In a hollow robot joint, cables run through a rotor that spins at 3200 rpm. Design the guard between them; it turns with the joint's slow output and also drives the output encoder.

Measure from the shoulder in the output flange on which it stands. The flange's seat is 37.06 mm in diameter and 9 mm deep, round a 30 mm hole. The tightest bore outside the guard is 40 mm. A ball bearing, 35 x 44 x 5, starts at 181 mm and steadies the guard inside the rotor. Above it come a shim and the encoder ring's hub, both of 35 mm bore, up to 202.7 mm. An M35 x 0.75 nut, 3.5 mm high, clamps them. A cable grip begins at 208 mm.

A plug 24.6 mm across its corners must pass through. Load is only friction and the cables' twist. 600 a year.

Two diameters bound the wall: the plug inside and the 40 mm bore outside. I take a 30 mm bore, flush with the flange's hole, and 38 mm outside. That leaves 1 mm all round and a 4 mm wall.

It is turned from 6061 tube, so that foot, bearing seat and encoder seat run true to each other. The foot is 37 mm in diameter, which leaves 0.06 mm for adhesive. It is 10 mm long, 1 mm more than its seat, so the larger diameter never lands on the flange.

At 181 mm the tube steps down to 34.98 mm. The step is the bearing's shoulder. Bearing, shim and encoder hub slide on the one diameter, which also takes the nut's thread, so the stack unscrews for service. About 2.5 mm of wall remains there, and 2 mm under the thread. The tube ends at 206.7 mm, just past the nut and short of the grip.

The model, in CadQuery:

```python
"""Wire tube large. z = 0 on the housing's mouth; the end of the foot, which stands on the flange's shoulder, is at z = -13."""

import cadquery as cq

LEAD = 0.5  # lead-in chamfer

# Motor, brake, encoders and board of a joint
tube_bearing = (35, 44, 5)  # between the rotor shaft and the wire tube
tube = (38, 4)  # wire tube: diameter, wall
brake_t = 18
tube_bore = tube[0] - 2 * tube[1]
tube_foot = tube[0] - 1

SKIRT = 7  # the output flange runs this far inside the housing's mouth
PILOT = 3  # depth of the pilots on the reducer
ROTOR_COLLAR = 4
END_WALL = 10
STANDOFF, READER_T = 10, 2
RING_T = 2.5
RING_NUT = (3, 3.5)
READ_HEAD = 0.7
AIR_GAP = 0.5
RING_GAP = READ_HEAD + AIR_GAP

# One size of joint. z runs from the housing's mouth to the cap, x toward the neck.
out_z = -4  # reducer's output face
flange_t = 16
body_len = 46
screw = (6, 30)
web = 12
stack = 50

seat_z = SKIRT + 1 + screw[0] + flange_t
back_z = seat_z + body_len
input_z = back_z + 7
stack_z = input_z + ROTOR_COLLAR
hub_z = stack_z + stack + 1
bearing_z = hub_z + 8
brake_z = bearing_z + END_WALL
standoff_z = brake_z + brake_t
reader_z = standoff_z + STANDOFF
web_z = out_z - web
tube_z = web_z + PILOT
tube_bearing_z = standoff_z - 6
nut_z = reader_z + READER_T + RING_GAP + RING_T
tube_end = nut_z + RING_NUT[1] + LEAD

bore, foot, r, seat, neck = tube_bore / 2, tube_foot / 2, tube[0] / 2, tube_bearing[0] / 2 - 0.01, out_z + 1

pipe = (
    cq.Workplane("XZ")
    .polyline([
        (bore, tube_z),
        (foot - LEAD, tube_z),
        (foot, tube_z + LEAD),
        (foot, neck),
        (r, neck + LEAD),
        (r, tube_bearing_z),
        (seat, tube_bearing_z),
        (seat, tube_end - LEAD),
        (seat - LEAD, tube_end),
        (bore + LEAD, tube_end),
        (bore, tube_end - LEAD),
    ])
    .close()
    .revolve(360, (0, 0, 0), (0, 1, 0))
)

result = pipe
```
